The hull of this vehicle has covers that the crew lifts off to swap batteries, while the section joints stay clamped. Your part is the half-round frame at the end of a cover. It must drop over the joint's ring, and come straight up again.

Datum: joint plane and hull axis. The ring has a 235 mm bore radius and a 247 mm body, with a rib of 253 mm radius from 31 to 39 mm. The clamp band ends at 24 mm. The plastic skin has 260.5 mm inside radius and thirteen M6 screws, evenly spaced over the half circle, at 49 mm. Two rails end at 59 mm, each with an M8 thread 249 mm out and 13 mm above the split.

A skin screw can pull 2.6 kN lengthwise. Sea water; 60 a year.

The frame has to hold the skin's end in line with the ring, yet never jam on it. So it has a groove for the rib with play: 0.8 mm on each side lengthwise, 0.8 mm over the rib and 0.4 mm between hook and ring body. As it spans just half the circle, it lifts straight off.

It is milled from a rolled half ring of 6061 and hard anodised against the sea. It reaches from 25 to 59 mm, from just behind the clamp band to the rails. The hook behind the rib overlaps it by 5.6 mm, so the cover can't creep along the hull.

The skin screws go into 12 mm of M6 thread, where the section is 25 mm deep; 2.6 kN shears a screw at about 130 MPa. The rail screws sit in counterbores 23 mm deep with 11 mm of metal under their heads, so nothing stands out toward the joint.

CAD program (CadQuery, mm):

```python
"""Cover flange. Its groove has play, so a cover drops over the ribs of both its rings and lifts straight off."""

import cadquery as cq

R = 266.5
WALL = 6
INSIDE = R - WALL
SEAT = INSIDE - 0.05  # frames, rails and foam under the shells
RING_BORE = 235
RING_BODY = 247
RING_RIB = 253
RIB_FROM = 31
RING_LONG = 39
FLANGE_FROM = 25
FLANGE_TO = 59
COVER_PLAY = 0.8
FLANGE_SCREW = 49
FLANGE_SCREWS = 13
FLANGE_ANGLES = [180 * (k + 1) / (FLANGE_SCREWS + 1) for k in range(FLANGE_SCREWS)]
RAIL_SCREW = (249, 13)
PITCHES = {2.5: 0.45, 3: 0.5, 4: 0.7, 5: 0.8, 6: 1, 8: 1.25, 10: 1.5, 12: 1.75}
CLEARANCE = {2.5: 2.9, 3: 3.4, 4: 4.5, 5: 5.5, 6: 6.6, 8: 9, 10: 11}
CAP_HEAD = {2.5: 4.5, 3: 5.5, 4: 7, 5: 8.5, 6: 10, 8: 13, 10: 16}  # ISO 4762


def tapped_hole(radius, z, size, depth):
    """Cutter for a blind tapped hole that runs from the radius towards the Z axis, at angle 0."""
    pitch = PITCHES[size]
    r = (size - pitch) / 2
    drill = depth + 3 * pitch
    return (
        cq.Workplane("XZ", origin=(radius, 0, z))
        .polyline([(1, 0), (1, size / 2), (-depth, size / 2), (-depth, r), (-drill, r), (-drill - 0.6 * r, 0)])
        .close()
        .revolve(360, (0, 0, 0), (1, 0, 0))
    )


def flange_section(hook, floor, z0, z1):
    """The radii of its hook and of its groove's floor, and the groove's two faces."""
    return [(hook, FLANGE_FROM), (SEAT, FLANGE_FROM), (SEAT, FLANGE_TO), (RING_BORE, FLANGE_TO), (RING_BORE, z1), (floor, z1), (floor, z0), (hook, z0)]


COVER_FLANGE = flange_section(RING_BODY + COVER_PLAY / 2, RING_RIB + COVER_PLAY, RIB_FROM - COVER_PLAY, RING_LONG + COVER_PLAY)
# y points down in the workplane on the underside
RAIL_ENDS = [(s * RAIL_SCREW[0], -RAIL_SCREW[1]) for s in (-1, 1)]
RAIL_END_SEAT = RING_LONG + 9

flange = (
    cq.Workplane("XZ")
    .polyline(COVER_FLANGE)
    .close()
    .revolve(180, (0, 0, 0), (0, 1, 0))
    .faces("<Z")
    .workplane(origin=(0, 0, FLANGE_FROM))
    .pushPoints(RAIL_ENDS)
    .cboreHole(CLEARANCE[8], CAP_HEAD[8] + 1, RAIL_END_SEAT - FLANGE_FROM)
)

screw_hole = tapped_hole(SEAT, FLANGE_SCREW, 6, 12)
for a in FLANGE_ANGLES:
    flange = flange.cut(screw_hole.rotate((0, 0, 0), (0, 0, 1), a))

result = flange
```
